A coolant pump's flange is bolted metal to metal against an engine block, and this ring seals the joint. It is supplied loose, and the mechanic puts it in the flange's groove.

- Groove, open toward the block: 89 mm H10 outside, 74.9 mm inside, 4 mm deep, with 0.4 mm radii at the floor.
- The ring must stay in the groove by itself while the flange is held upright.
- Squeeze 10 to 25% of its height; the flange's edge may lift by 0.1 mm in use.
- It may not fill more than 90% of the groove at 110 °C.
- Half glycol coolant from inside at up to 2.5 bar, -40 to 110 °C.

The yearly need is 40,000.

EPDM stands up to hot glycol and stays elastic in the cold. The section is a plain rectangle, 4.7 mm wide and 4.8 mm high. In a 4 mm groove that gives 0.8 mm or 17% of squeeze, so 0.1 mm of lift still leaves 0.7 mm.

The outside diameter is 90.5 ± 0.5 mm, at least 0.8 mm more than the groove's. The ring therefore springs against the outer wall and holds itself there. Coolant pressure pushes it the same way, so the wall backs it.

The ring's volume is 6,080 mm³ in a groove of 7,260 mm³, or 84%. Rubber swells by about 4% in volume between 20 and 110 °C, which brings it to about 87%.

It is compression moulded in two plates that part at mid-height. Any flash is then on the sides and not on the two faces that seal.

CAD program (FreeCAD, mm):

```python
"""Sealing ring."""

import FreeCAD as App
import Part
from FreeCAD import Vector

RING_D, RING_W, RING_H = 90.5, 4.7, 4.8

outer = Part.makeCylinder(RING_D / 2, RING_H)
inner = Part.makeCylinder(RING_D / 2 - RING_W, RING_H)
ring = outer.cut(inner)

result = ring
Part.show(result)
```
